- Carries the battery of a mobile robot over a turning shaft.
- Datum: floor's top face, below the battery's centre; x across, y along.
- Battery: 194 (x) × 176 (y) × 140 high, 9 kg, on a 3 mm rubber pad, 182 × 168. Jolts reach 3 g, so 265 N.
- Shaft: 15 in diameter, along y at x 0, its axis 39 above the floor. From y 63 to 91 its joint's rubber boot, 24.6 in diameter, is part of it and turns too. Keep 8 clear of it.
- Gear housing: round, 60 in diameter about the shaft's axis, its face at y 91. It stands still.
- Floor: tapped M5 at (±139, ±45).
- A strap over the battery, 50 wide, holds it down and sideways in x. It comes down to the tray with an M5 screw at (±109, 0), driven from above. The tray must hold the battery in y.
- Electrics stand beyond x ±150; the battery's underside may lie at most 70 above the floor.
- Dry inside; 200 a year.

This is a small bridge, and one folded sheet makes it: 2 mm 5052-H32, laser-cut and left bare, as it stays dry.

The top lies 63 mm above the floor. Its underside clears the plain shaft by 14.5 mm and the joint's boot by 9.7 mm, where 8 mm is asked. A top 4 mm lower would leave the boot only 5.7 mm, 2.3 mm short. The battery's underside lies at 66 mm, within its 70 mm. The legs stand at x ±126, outside the strap's screws, and their feet turn outward to x ±148, where a driver reaches the floor screws from above.

Lips 16 mm high at y ±89 leave the battery 1 mm on each side and stop it sliding along the robot. They also stiffen the span. The lip at +y is 2 mm thick, so its outside lies at y 91, where a plain lip would touch the gear housing, with nothing left for tolerances. That lip and its bend therefore have an opening 60 mm wide about x 0 and up to 10 mm above the tray's top, which leaves the sheet's edges at least 4 mm from the housing. The 6 mm of lip over the opening must stay whole: without lips, a 132 mm strip would sag about 11 mm in a 3 g jolt, onto the boot. The legs are 132 mm wide and the top widens to 178 mm under the battery.

Taken as a plain 132 mm strip on a 248 mm span, with the load spread over the pad's 182 mm, the sheet sees 265 × (248 / 4 − 182 / 8) = 10.4 N m over 88 mm³, or 118 MPa. That is about 60% of its yield, without counting the lips.

Two 6.4 mm holes take clinch nuts for the strap, as 2 mm sheet is too thin to tap.

The part in build123d (millimetres):

```python
"""Battery tray. z is counted from the ground: the floor's top face, the brief's datum, lies at z = 143."""

import math
from types import SimpleNamespace
from build123d import *

def sin(degrees):
    return math.sin(math.radians(degrees))


def cos(degrees):
    return math.cos(math.radians(degrees))


FLOOR_Z, FLOOR_T = 138, 5
FLOOR_TOP = FLOOR_Z + FLOOR_T
SKIN = 2                                         # sheet thickness, and the inside bend radius
BATTERY = (194, 176, 140)
TRAY_Z = 206                                     # the underside clears the joint's boot by 9.7
TRAY_X = 126
TRAY_LEG_Y = 66
TRAY_FOOT = 22
TRAY_SCREWS = [(sx * (TRAY_X + 13), sy * 45) for sx in (1, -1) for sy in (1, -1)]
STRAP_SCREW_X = 109
LIP_OPENING = (30, 86, 10)                       # clears the gear housing: half width, y where it starts, height above the top
CLEAR = {3: 3.4, 4: 4.5, 5: 5.5, 6: 6.6, 8: 9}
CLINCH_HOLE = {4: 5.4, 5: 6.4, 6: 8.7}
Z = Vector(0, 0, 1)


def outline(corners):
    """A face through corners (x, y) or (x, y, radius)."""
    points, path = [Vector(c[0], c[1]) for c in corners], []
    for k, corner in enumerate(corners):
        here, radius = points[k], corner[2] if len(corner) > 2 else 0
        back, on = (points[k - 1] - here).normalized(), (points[(k + 1) % len(points)] - here).normalized()
        half = back.get_angle(on) / 2
        leg = radius * cos(half) / sin(half)
        path.append((here + back * leg, here + (back + on).normalized() * (radius / sin(half) - radius), here + on * leg) if radius else (here,))
    edges = [Edge.make_three_point_arc(*p) for p in path if len(p) > 1]
    edges += [Edge.make_line(a[-1], b[0]) for a, b in zip(path, path[1:] + path[:1]) if (a[-1] - b[0]).length > 1e-6]
    face = Face(Wire.combine(edges)[0])
    return face if face.normal_at().Z > 0 else -face


def disc(d, at=(0, 0)):
    return Face(Wire.make_circle(d / 2, Plane(origin=(*at, 0))))


def both_sides(corners, axis=0):
    """Corners of one half, and the same mirrored in coordinate `axis`."""
    return [*corners, *(tuple(-v if k == axis else v for k, v in enumerate(c)) for c in reversed(corners))]


class Sheet:
    """Folded sheet, given by the sharp corners (x, y, z) or (x, y, z, radius) of one side; the metal lies toward `inward` of the first face."""

    def __init__(self, thick, radius, corners, inward):
        self.thick, self.radius, self.faces, self.bends = thick, radius, [], []
        self.base = self.face(corners, Vector(inward))

    def face(self, corners, normal):
        points = [Vector(c[:3]) for c in corners]
        plane = Plane(points[0], x_dir=points[1] - points[0], z_dir=normal)
        face = SimpleNamespace(plane=plane, points=points, radii=[c[3] if len(c) > 3 else 0 for c in corners], back=[0] * len(points), bent=set(), cuts=[])
        self.faces.append(face)
        return face

    @staticmethod
    def edge(face, a, b):
        near = lambda p: min((p - a).length, (p - b).length) < 1e-4
        return next(k for k, p in enumerate(face.points) if near(p) and near(face.points[(k + 1) % len(face.points)]))

    @staticmethod
    def inward(face, k):
        p = face.points
        spin = sum(((a - p[0]).cross(b - p[0]) for a, b in zip(p, p[1:])), Vector())
        return spin.cross(p[(k + 1) % len(p)] - p[k]).normalized()

    def flange(self, parent, corners):
        """A face bent off `parent`; its first two corners are an edge of the parent."""
        k = self.edge(parent, Vector(corners[0][:3]), Vector(corners[1][:3]))
        out, up = -self.inward(parent, k), parent.plane.z_dir
        away = self.inward(SimpleNamespace(points=[Vector(c[:3]) for c in corners]), 0)
        angle = math.degrees(math.atan2(away.dot(up), away.dot(out)))
        child = self.face(corners, up * cos(angle) - out * sin(angle))
        parent.back[k] = child.back[0] = (self.radius + self.thick * (angle > 0)) * sin(abs(angle) / 2) / cos(angle / 2)
        parent.bent.add(k)
        child.bent.add(0)
        self.bends.append(SimpleNamespace(parent=parent, edge=k, child=child, angle=angle, out=out, setback=child.back[0]))
        return child

    def seam(self, one, other):
        """The first face runs out to the corner and covers the other's edge, with a gap for the weld."""
        a, b = [p for p in one.points if any((p - q).length < 1e-4 for q in other.points)]
        other.back[self.edge(other, a, b)] = self.thick * sin(one.plane.z_dir.get_angle(other.plane.z_dir)) + 0.15

    def window(self, face, corners):
        face.cuts.append(outline([(*tuple(face.plane.to_local_coords(Vector(c[:3])))[:2], *c[3:]) for c in corners]))

    def holes(self, face, d, places):
        face.cuts += [disc(d, tuple(face.plane.to_local_coords(Vector(p)))[:2]) for p in places]

    def corners(self, face):
        """The corners of a face's flat part."""
        found = []
        for k, point in enumerate(face.points):
            a, b = self.inward(face, k - 1), self.inward(face, k)
            c, u, v = a.dot(b), face.back[k - 1], face.back[k]
            found.append(point + (a * (u - c * v) + b * (v - c * u)) / (1 - c * c))
        return found

    def sketch(self, face):
        flat = outline([(*tuple(face.plane.to_local_coords(p))[:2], r) for p, r in zip(self.corners(face), face.radii)])
        return Face(flat.outer_wire(), [cut.outer_wire() for cut in face.cuts])

    def span(self, bend):
        """Start, direction and length of a bend along the parent's flat part; it stops short of a neighbouring bend, as relief."""
        along, ends = bend.out.cross(bend.parent.plane.z_dir), []
        for face, k in ((bend.parent, bend.edge), (bend.child, 0)):
            points, n = self.corners(face), len(face.points)
            (low, a), (high, b) = sorted((points[i % n].dot(along), self.thick * (j % n in face.bent)) for i, j in ((k, k - 1), (k + 1, k + 1)))
            ends.append((low + a, high - b))
        low, high = max(e[0] for e in ends), min(e[1] for e in ends)
        point = self.corners(bend.parent)[bend.edge]
        return point + along * (low - point.dot(along)), along, high - low


def fold(sheet):
    parts = [Solid.extrude(face.plane * sheet.sketch(face), face.plane.z_dir * sheet.thick) for face in sheet.faces]
    for bend in sheet.bends:
        (start, along, length), up = sheet.span(bend), bend.parent.plane.z_dir
        section = Face(Wire.make_polygon([start, start + along * length, start + along * length + up * sheet.thick, start + up * sheet.thick]))
        centre = start + up * (sheet.radius + sheet.thick if bend.angle > 0 else -sheet.radius)
        parts.append(Solid.revolve(section, abs(bend.angle), Axis(centre, along * math.copysign(1, bend.angle))))
    add(parts)


def level(corners, z):
    return [(c[0], c[1], z, *c[2:]) for c in corners]


def upright(corners, y):
    return [(c[0], y, *c[1:]) for c in corners]


def battery_tray_sheet():
    lip_x, lip_y, top = BATTERY[0] / 2 - 5, BATTERY[1] / 2 + 1, TRAY_Z
    sheet = Sheet(SKIN, SKIN, level(both_sides(both_sides([(lip_x, -lip_y), (TRAY_X, -TRAY_LEG_Y)], 1)), top), -Z)
    sheet.holes(sheet.base, CLINCH_HOLE[5], [(sx * STRAP_SCREW_X, 0, top) for sx in (1, -1)])
    for s in (1, -1):
        sheet.flange(sheet.base, upright([(-lip_x, top), (lip_x, top), (lip_x, top + 16, 3), (-lip_x, top + 16, 3)], s * lip_y))
        across = lambda x, z, r=0: [(s * x, -TRAY_LEG_Y, z, r), (s * x, TRAY_LEG_Y, z, r)]
        leg = sheet.flange(sheet.base, across(TRAY_X, top) + across(TRAY_X, FLOOR_TOP + SKIN)[::-1])
        foot = sheet.flange(leg, across(TRAY_X, FLOOR_TOP + SKIN) + across(TRAY_X + TRAY_FOOT, FLOOR_TOP + SKIN, 3)[::-1])
        sheet.holes(foot, CLEAR[5], level([p for p in TRAY_SCREWS if p[0] * s > 0], FLOOR_TOP + SKIN))
    return sheet


with BuildPart() as tray:
    fold(battery_tray_sheet())
    # The opening goes through the +y lip and its bend; the lip's upper 6 mm stay whole
    half, start_y, height = LIP_OPENING
    low, high, past_lip = TRAY_Z - SKIN - 1, TRAY_Z + height, BATTERY[1] / 2 + 1 + SKIN + 1
    opening = Plane.XZ.offset(-past_lip) * outline([(-half, low), (half, low), (half, high, 3), (-half, high, 3)])
    add(Solid.extrude(opening, Vector(0, start_y - past_lip, 0)), mode=Mode.SUBTRACT)

result = tray.part
```
